Rear frame of an AC servo motor, 10,000 a year. Datum: front seam and shaft axis; x runs right, seen from behind.

- Motor frame: 54 mm square, 48 mm bore. A 9.5 mm groove along each corner clears the mounting screws, on a 63 mm circle at 45°. M3 tie screws at (±24.2, ±14.4), heads 8.5 mm back.
- Bearing 10 × 22 × 6 mm, 2 to 8 mm back, held both ways: 31 N radial, 100 N axial. Rotor gap 0.35 mm.
- Brake: 39 mm flange seated 2 mm back, four M3 screws on a 33 mm circle at 45°, 1 Nm.
- Encoder: 36 mm diameter, 18 to 43 mm back. Its arm takes M2.5 screws at ±(9.1, 18.6), 17.2 mm back.
- Two swivelling connectors, 33 mm above the axis: x −17, 21.5 mm back; x +17, 31.5 mm back. Bases 25.5 mm square, M2.5 screws on a 19.8 mm square; 16 mm necks reach 6.5 mm down, in 18 × 5 mm friction rings. Load 150 N at 34.5 mm.
- Cover: 54.5 mm back, M2.5 screws on a 47 mm circle at 0, 95, 180 and 275°.
- Leads pass at 20 mm radius, 115°; one M3 earth screw.
- IP65, oil mist.

Bearing, brake, encoder arm and connectors all hang on this piece, so I make it one A380 die casting. It is drawn along the shaft, and one slide forms the connector pads.

- **Seats:** spigot, brake seat and bearing bore all open to the front and are turned in one chucking. This keeps the rotor central in its 0.35 mm gap and the brake square to the shaft.
- **Bearing:** a 2 mm shoulder with an 18.5 mm hole stops the outer ring at the back. The brake's flange shuts it in from the front.
- **Encoder room:** it opens to the rear, with posts for cover, encoder arm and earth screw cast in. With 0.7° of draft outside and 1.3° inside, the bottom wall grows from 2.1 mm at the rim to 3.7 mm near the floor.
- **Pads:** each has an 18 mm bore, 5.3 mm deep, for the friction ring. A cored way below takes the leads into the room.
- **Spigot:** it is left open at 115°, where the stator leads pass.

The part in CadQuery (millimetres):

```python
"""Rear housing."""

from math import atan2, cos, radians, sin, tan
import cadquery as cq

SEAM = 154
COVER_AT = 208.5
REAR_BEARING_AT = 156
ENCODER_AT = 172
SIDE = 54
FLAT = 17.5
GROOVE_R = 5
HALF = SIDE / 2
BORE = 48
SPIGOT_H = 4
BLIND = 6.5  # depth of the small threads
TIE_X = 24.2
TIE_Y = 14.4
M3_CLEAR = 3.4
REAR_BEARING = (10, 22, 6)  # 6900
SEAT_PLAY = 0.02
LIP, RIB, LEDGE, SHOULDER = 8.5, 10.5, 23, 20
REAR_L, DRAFT, CORE_DRAFT = COVER_AT - SEAM, 0.7, 1.3
PAD, PAD_R, PAD_X, PAD_TOP, PAD_EAVE, PAD_SLOPE = 26, 2.5, 17, 33, 26, 38
PADS = {"Power": (-PAD_X, LIP + PAD / 2), "Signal": (PAD_X, LIP + PAD / 2 + 10)}
ROOM_R, ROOM_W, ROOM_H, WEB = 22, 29.6, 48.6, 7
REAR_BOSS_D, REAR_BOSS_END, REAR_HOLE = 26, 10, 18.5
POCKET_D, POCKET_DEPTH, POCKET_FLOOR = 18, 5.3, 26  # seat of the swivel's tolerance ring, and the cored room under it
WINDOW_R, WINDOW_ANGLE, WINDOW_D = 20, 115, 6.5  # way for the stator and brake leads
EARTH_X = -15.3
EARTH_TOP = 12
POST_R = 3.2
ARM_T = 0.3
ARM_EAR = 5.2
ARM_WASHER = 0.5
LINK_X = 12.5
EAR_Y = 16.5
ARM_TURN = 11
ARM_AT = ENCODER_AT - ARM_WASHER - ARM_T
EAR_TOP = ARM_AT - SEAM
COVER_SCREW_R = 23.5
COVER_POST_R = 3.7
COVER_ANGLES = (0, 95, 180, 275)  # uneven, so that the cover can't go on crosswise
POLE_FLANGE_D = 39
BRAKE_SCREW_R = 16.5
BASE_SCREWS = 19.8


def polar(r, angle):
    return r * cos(radians(angle)), r * sin(radians(angle))


def turned(x, y, angle):
    c, s = polar(1, angle)
    return x * c - y * s, x * s + y * c


def corners(x, y):
    return [(x, y), (-x, y), (-x, -y), (x, -y)]


TIES = corners(TIE_X, TIE_Y)
BRAKE_SCREWS = [polar(BRAKE_SCREW_R, 45 + 90 * k) for k in range(4)]
COVER_SCREWS = [polar(COVER_SCREW_R, a) for a in COVER_ANGLES]
WINDOW = polar(WINDOW_R, WINDOW_ANGLE)
EARS = [turned(LINK_X, EAR_Y, ARM_TURN + turn) for turn in (0, 180)]
BASE_HOLES = corners(BASE_SCREWS / 2, BASE_SCREWS / 2)
REAR_SEAT = (REAR_BEARING[1] + SEAT_PLAY) / 2
BRAKE_SEAT = REAR_BEARING_AT - SEAM
REAR_SPIGOT = [(BORE / 2 - 0.4, -SPIGOT_H), (BORE / 2 - 0.01, 0.8 - SPIGOT_H), (BORE / 2 - 0.01, 0)]
REAR_BORE = [(POLE_FLANGE_D / 2 + 0.02, -SPIGOT_H), (POLE_FLANGE_D / 2 + 0.02, BRAKE_SEAT), (REAR_SEAT + 0.3, BRAKE_SEAT), (REAR_SEAT, BRAKE_SEAT + 0.6),
             (REAR_SEAT, BRAKE_SEAT + REAR_BEARING[2]), (REAR_HOLE / 2, BRAKE_SEAT + REAR_BEARING[2]), (REAR_HOLE / 2, REAR_BOSS_END)]


def spun(outline):
    """An outline of (radius, z) turned about z."""
    return cq.Workplane("XZ").polyline(outline).close().revolve(360, (0, 0, 0), (0, 1, 0))


def filled(outline):
    """The same, closed along the axis."""
    return spun([(0, outline[0][1]), *outline, (0, outline[-1][1])])


def holes(places, d, z0, z1):
    return cq.Workplane("XY", origin=(0, 0, z0)).pushPoints(places).circle(d / 2).extrude(z1 - z0)


def tapped(workplane, places, d, pitch, point=0.3):
    """Blind threads down from the workplane, with the drilled end beyond."""
    core = d - pitch
    end = -BLIND - 1.6 * pitch
    hole = spun([(0, 0), (d / 2, 0), (d / 2, -BLIND), (core / 2, -BLIND), (core / 2, end), (0, end - point * core)]).val()
    return workplane.pushPoints(places).eachpoint(lambda loc: hole.moved(loc), True)


def lofted(workplane, outline, z0, z1):
    """Straight walls between the sections of an outline at z0 and z1."""
    sections = [outline(z).moved(cq.Location((0, 0, z))) for z in (z0, z1)]
    return workplane.placeSketch(*sections).loft(ruled=True)


def cross(quarter):
    """A cross-shaped sketch from the corners of its first quarter."""
    half = quarter + [(-x, y) for x, y in quarter[::-1]]
    points = half + [(-x, -y) for x, y in half]
    return cq.Sketch().face(cq.Wire.makePolygon(points, close=True))


def housing_outline(z):
    """The square flange at z, with a groove in each corner, in line with the mounting screws."""
    lean = (LIP - z) * tan(radians(DRAFT))
    half, flat = HALF - lean, FLAT - lean
    return (
        cross([(half, flat), (flat, flat), (flat, half)])
        .vertices("not (<X or >X or <Y or >Y)")
        .fillet(GROOVE_R + lean)
        .reset()
        .vertices("<X or >X or <Y or >Y")
        .fillet(0.6 - lean)
        .reset()
    )


def rear_outline(z):
    """The cross-shaped section of the rear housing at z, with its draft."""
    lean = (z - LIP) * tan(radians(DRAFT))
    slope = atan2(LEDGE - FLAT, SHOULDER - RIB)
    ledge = LEDGE - lean * tan(radians(45) - slope / 2)
    shoulder = SHOULDER - lean * tan(slope / 2)
    quarter = [(HALF - lean, RIB - lean), (ledge, RIB - lean), (FLAT - lean, shoulder), (FLAT - lean, HALF - lean)]
    return cross(quarter).vertices().fillet(0.8).reset()


def room_outline(z):
    """The encoder room at z, with four posts for the cover screws."""
    lean = (REAR_L - z) * tan(radians(CORE_DRAFT))
    return (
        cq.Sketch()
        .rect(ROOM_W - 2 * lean, ROOM_H - 2 * lean)
        .vertices()
        .fillet(3 - lean)
        .reset()
        .circle(ROOM_R - lean)
        .clean()
        .push(COVER_SCREWS)
        .circle(COVER_POST_R + lean, mode="s")
        .reset()
        .clean()
    )


def pad_plane(x, z, y=PAD_TOP):
    return cq.Workplane(cq.Plane((x, y, z), (1, 0, 0), (0, 1, 0)))


def pad_outline(z):
    lean = -z * tan(radians(1))
    size = PAD - 0.4 + 2 * lean
    return cq.Sketch().rect(size, size).vertices().fillet(PAD_R + lean).reset()


def pad(x, z):
    """One connector pad, 0.5 high of its milled top, cut back below to a sloping corbel."""
    side = x / abs(x)
    slope = cq.Plane(
        origin=(x + side * PAD / 2, PAD_EAVE, z),
        normal=(-side * sin(radians(PAD_SLOPE)), cos(radians(PAD_SLOPE)), -0.015),
    )
    block = lofted(pad_plane(x, z, PAD_TOP + 0.5), pad_outline, 0, -18)
    return block.intersect(cq.Workplane(slope).rect(200, 200).extrude(100))


def pad_pocket(x, z):
    """The pocket under a connector and its way down into the room."""
    r = POCKET_D / 2 - 0.5
    pocket = cq.Solid.makeCone(r, r + 10 * tan(radians(2)), 10, (x, POCKET_FLOOR, z), (0, 1, 0))
    way = cq.Solid.makeCone(5.4, 5.4 - 5 * tan(radians(3)), 5, (x * 0.82, POCKET_FLOOR, z), (0, -1, 0))
    return cq.Workplane("XY").newObject([pocket, way])


def room_shape():
    """The encoder room round the bearing boss and the posts for earth screw and encoder arm."""
    room = lofted(cq.Workplane("XY"), room_outline, WEB, REAR_L + 1)
    room = room.cut(filled([(REAR_BOSS_D / 2, WEB), (REAR_BOSS_D / 2 - 0.2, REAR_BOSS_END)]))
    for (x, y), r, top in [((EARTH_X, 0), POST_R, EARTH_TOP), *[(ear, ARM_EAR / 2, EAR_TOP) for ear in EARS]]:
        room = room.cut(filled([(r + 0.4, WEB), (r, top)]).translate((x, y, 0)))
    return room.edges("<Z").fillet(0.6)


def rear_casting():
    """The rear housing behind its seam, before machining."""
    casting = lofted(cq.Workplane("XY"), housing_outline, 0, LIP)
    casting = casting.union(lofted(cq.Workplane("XY"), rear_outline, LIP, REAR_L + 0.5))
    for place in PADS.values():
        casting = casting.union(pad(*place))
    casting = casting.cut(room_shape())
    for place in PADS.values():
        casting = casting.cut(pad_pocket(*place))
    return casting


def gap_outline(z):
    lean = -z * tan(radians(5))
    return cq.Sketch().rect(8 + 2 * lean, WINDOW_D + 0.5 + 2 * lean)


def spigot_gap():
    """The spigot is left open where the leads pass."""
    x, y = polar(BORE / 2 - 2, WINDOW_ANGLE)
    plane = cq.Plane((x, y, -0.5), (*polar(1, WINDOW_ANGLE), 0), (0, 0, 1))
    return lofted(cq.Workplane(plane), gap_outline, 0, -SPIGOT_H)


# milled to length and to the tops of the pads
milled = cq.Workplane("XY").box(200, 200, REAR_L + 10, centered=(True, False, False)).translate((0, PAD_TOP - 200, -10))

part = (
    rear_casting()
    .intersect(milled)
    .union(filled(REAR_SPIGOT))
    .cut(filled(REAR_BORE))
    .cut(spigot_gap())
    .cut(holes(TIES, M3_CLEAR, 0, LIP))
    .cut(holes(BRAKE_SCREWS, M3_CLEAR, -SPIGOT_H, WEB))
    .cut(holes([WINDOW], WINDOW_D, -SPIGOT_H, WEB + 1))
    .cut(tapped(cq.Workplane("XY", origin=(0, 0, EARTH_TOP)), [(EARTH_X, 0)], 3, 0.5))
    .cut(tapped(cq.Workplane("XY", origin=(0, 0, EAR_TOP)), EARS, 2.5, 0.45))
    .cut(tapped(cq.Workplane("XY", origin=(0, 0, REAR_L)), COVER_SCREWS, 2.5, 0.45))
)
for place in PADS.values():
    part = part.cut(tapped(pad_plane(*place), BASE_HOLES, 2.5, 0.45))
    part = part.cut(pad_plane(*place).circle(POCKET_D / 2).extrude(-POCKET_DEPTH))

result = part
```
